- Joins a robot arm's elbow joint to its forearm tube, at a right angle, and leads the cables round the corner.
- Datum: the joint's axis, and the plane of this part's mouth toward the joint.
- Joint flange: 66.9 mm in diameter, reaching 11 mm into the part. It has eight radial M3 threads 6 mm in from the mouth, the first at 22.5°.
- A rubber band 11 mm wide and 1 mm thick goes over those screws. The joint's housing beside it is 76 mm across.
- Forearm tube: axis 42 mm from the datum plane, end 39 mm from the joint's axis. Outside 59 mm, bore 52 mm, with six radial M3 screws 6 mm in from its end, the first at right angles to both axes.
- Three cables of up to 2.6 mm, with plugs, turn from one opening to the other.
- Peak torque about the joint's axis: 70 N m.
- Indoor use, 100 a year.

Two hollow cylinders that meet at a right angle would be mostly chips if milled from solid. At 100 a year a sand casting in A356 with a single core suits better. Only the socket, the band's seat, the spigot and the screw holes are machined.

The barrel is 75 mm across and 82 mm long, with a 61 mm hollow, so its wall is 7 mm. The hollow runs on past the tube's bore, and the cables turn in it without a tight bend. At the mouth a 67 mm socket takes the flange. Outside, a 73 mm seat lets the band finish flush, and leaves 3 mm of wall for the countersunk screws.

Toward the tube a spigot of 51.9 mm, 10.8 mm long, carries the six M3 threads. Its bore is 42 mm, so the threads get 5 mm of wall. At 70 N m the section through those threads sees about 10 MPa.

The part in build123d (millimetres):

```python
"""Forearm elbow."""

from functools import cache
from types import SimpleNamespace as Sizes
from build123d import *

PITCH = {2: 0.4, 2.5: 0.45, 3: 0.5, 4: 0.7, 5: 0.8, 6: 1, 8: 1.25, 10: 1.5, 12: 1, 16: 1.5}  # M12 and M16 are the fine threads of switches and glands
CLEAR = {2: 2.4, 2.5: 2.9, 3: 3.4, 4: 4.5, 5: 5.5, 6: 6.6, 8: 9, 10: 11}
SUNK_HEAD = 2.24  # ISO 10642 head over the thread's diameter
SPIGOT_PLAY = 0.1  # off the arm's spigots; their countersunk radial screws take it up
ELBOW = Sizes(axis=42, top=82, branch=39, wall=5, edge=10, bore=42)
SOCKET = 11
RADIAL_Z = -6
BAND = 1
BEARING_Z = 2.5
SHAFT_FLOAT = 0.2  # behind the rear bearing; the front one is pressed in
READER_GAP = 5
SHAFT_BEARING = (15, 24, 5)
PLATE_T, CAN_WALL = 5, SHAFT_BEARING[2] + SHAFT_FLOAT
FRICTION_T = 1
ARM_BRAKE = Sizes(name="Arm brake", d=40, h=10, disc=30, pcd=35, screw=16)
WRIST_BRAKE = Sizes(name="Wrist brake", d=40, h=7, disc=30, pcd=35, screw=12)
BOARD_PCD = 46
READER_T = 1.2


def joint_size(**given):
    """One size of joint, with the heights at which its parts lie.
    radial: thread, count, first angle. clamp: thread, bolt circle, count. can: outside, bolt circle, screw length, depth of the heads.
    groove: width and depth of the cables' way past the can."""
    j = Sizes(**given)
    j.branch = j.barrel - 1
    j.rim = j.out + j.barrel / 2 + 1
    j.neck = j.bearing[0] + j.shoulder
    j.ring_z = BEARING_Z + j.bearing[2]
    j.hub_z = j.ring_z - j.ring_t
    j.boss_z = j.ring_z + j.ring_t
    j.spline_z = j.boss_z + j.gear.cup
    j.plate_z = j.spline_z + j.gear.w
    j.can_z = j.plate_z + PLATE_T
    j.front_z = j.plate_z + 1.5
    j.coil_z = j.can_z + 0.8
    j.stack_z = j.coil_z + (j.motor.length - j.motor.stack) / 2
    j.rear_z = j.coil_z + j.motor.length + 0.8
    j.back_z = j.rear_z + CAN_WALL
    j.brake_z = j.back_z + FRICTION_T
    j.board_z = j.brake_z + j.brake.h + READER_GAP
    j.encoder_z = j.board_z - READER_T - 0.5
    return j


MEDIUM = joint_size(
    name="Medium", barrel=76, out=58, top=46, spigot=67, radial=(3, 8, 22.5), bearing=(30, 55, 10), shoulder=8, ring_t=3, clamp=(2.5, 59.5, 12), cup_room=48, groove=(14, 4.2),
    gear=Sizes(size=17, od=60, w=6.5, pcd=54, n=12, pd=43.2, boss=27.2, boss_t=3.6, bore=11, boss_pcd=19, boss_n=6, boss_hole=5.5, cup=21.4, thread=5, screw=20),
    motor=Sizes(od=50, stack=14, length=22, gap=35, bore=26, lead=3), can=(64, 57, 30, 3.2), can_screws=(15, 105, 195, 285), brake=ARM_BRAKE, cap_pcd=69, cap_edge=4)
SMALL = joint_size(
    name="Small", barrel=60, out=42, top=48, spigot=52, radial=(3, 6, 0), bearing=(25, 41, 8), shoulder=5, ring_t=2, clamp=(2, 45, 12), cup_room=38, groove=(11.4, 2.8),
    gear=Sizes(size=14, od=50, w=6, pcd=44, n=6, pd=35.6, boss=23, boss_t=3, bore=11, boss_pcd=17, boss_n=6, boss_hole=4.5, cup=18.5, thread=4, screw=16),
    motor=Sizes(od=40, stack=12, length=18, gap=25.5, bore=17, lead=2), can=(52, 45, 25, 3.8), can_screws=(30, 150, 270), brake=WRIST_BRAKE, cap_pcd=BOARD_PCD, cap_edge=4)
ON_FLOOR = (Align.CENTER, Align.CENTER, Align.MIN)


def outline(points, plane=Plane.XY):
    """A face through corners (u, v). A third number breaks the corner: a chamfer, or a radius if it is negative."""
    with BuildSketch() as sketch:
        with BuildLine():
            Polyline(*[p[:2] for p in points], close=True)
        make_face()
        for u, v, size in [p for p in points if len(p) == 3]:
            corner = sketch.vertices().sort_by_distance((u, v, 0))[0]
            chamfer(corner, size) if size > 0 else fillet(corner, -size)
    face = sketch.face()
    return plane * (face if face.normal_at().Z > 0 else -face)


def half_section(points):
    """The half section of a turned shape about Z, through corners (diameter, z)."""
    return outline([(p[0] / 2, *p[1:]) for p in points], Plane.XZ)


def spaced(count, first=0):
    return [first + k * 360 / count for k in range(count)]


def radial(d, z, angles):
    """Places on a cylinder about Z, looking outward."""
    return [Rot(0, 0, a) * Pos(d / 2, 0, z) * Rot(0, 90, 0) for a in angles]


class Cutter(BasePartObject):
    """Takes a turned shape out of the piece at each of the current locations."""

    def __init__(self, points):
        face = Face(Wire.make_polygon([(d / 2, 0, z) for d, z in points]))
        super().__init__(Solid.revolve(face, 360, Axis.Z), mode=Mode.SUBTRACT)


class Drilled(Cutter):
    """A plain hole; a blind one ends in the drill's point."""

    def __init__(self, d, depth, blind=False):
        super().__init__([(0, 0.3), (d, 0.3), (d, -depth), (0, -depth - 0.3 * d * blind)])


class Tapped(Cutter):
    """A thread, plain at its major diameter; a blind one is drilled three pitches deeper."""

    def __init__(self, m, depth, blind=True):
        core, end = m - PITCH[m], depth + 3 * PITCH[m]
        super().__init__([(0, 0.3), (m, 0.3), (m, -depth), *([(core, -depth), (core, -end), (0, -end - 0.3 * core)] if blind else [(0, -depth)])])


class Countersunk(Cutter):
    def __init__(self, m, depth, below=0):
        mouth = SUNK_HEAD * m + 2 * below
        super().__init__([(0, 1.2), (mouth + 2.4, 1.2), (CLEAR[m], (CLEAR[m] - mouth) / 2), (CLEAR[m], -depth), (0, -depth)])


def radial_angles(j):
    return spaced(*j.radial[1:])


def cut_socket(j, band, mouth):
    """The socket for a joint's output flange or a tube, with the band's seat and the radial screws' holes."""
    seat = j.branch - 2 * BAND
    with Locations(mouth):
        Cutter([(0, 1), (j.spigot + 0.8, 1), (j.spigot + 0.8, 0), (j.spigot, -0.4), (j.spigot, -SOCKET), (0, -SOCKET)])
        Cutter([(seat, 1), (j.branch + 2, 1), (j.branch + 2, -band), (seat, -band)])
    with Locations(*[mouth * place for place in radial(seat, RADIAL_Z, radial_angles(j))]):
        Countersunk(j.radial[0], (seat - j.spigot) / 2 + 1, below=0.35)


def branch_mouth(reach, height):
    return Plane((reach, 0, height), (0, 1, 0), (1, 0, 0)).location


def elbow_mouth():
    return branch_mouth(ELBOW.branch, ELBOW.axis)


@cache
def make_elbow():
    """The forearm's end at the elbow; it plugs onto the elbow joint's output flange."""
    j, room = MEDIUM, MEDIUM.branch - 2 * ELBOW.wall - 4
    with BuildPart() as elbow:
        revolve(half_section([(0, 0), (j.branch, 0), (j.branch, ELBOW.top, -ELBOW.edge), (0, ELBOW.top)]), Axis.Z)
        with BuildSketch(Plane.YZ):
            with Locations((0, ELBOW.axis)):
                Circle(SMALL.branch / 2)
        extrude(amount=ELBOW.branch)
        with Locations(elbow_mouth()):
            Cylinder((SMALL.spigot - SPIGOT_PLAY) / 2, SOCKET - 0.2, align=ON_FLOOR)
        chamfer(elbow.edges().group_by(Axis.X)[-1], 0.8)
        revolve(half_section([(0, 0), (room, 0), (room, ELBOW.top - ELBOW.wall, -6), (0, ELBOW.top - ELBOW.wall)]), Axis.Z, mode=Mode.SUBTRACT)
        with Locations(elbow_mouth() * Pos(0, 0, SOCKET)):
            Drilled(ELBOW.bore, ELBOW.branch + SOCKET)
        cut_socket(j, SOCKET, Rot(180, 0, 0))
        tube_end(SMALL, elbow_mouth() * Rot(180, 0, 0), ELBOW.bore)
    return elbow.part


def tube_end(j, mouth, bore):
    with Locations(*[mouth * place for place in radial(j.spigot, RADIAL_Z, radial_angles(j))]):
        Tapped(j.radial[0], (j.spigot - bore) / 2 + 1, blind=False)


result = make_elbow()
```
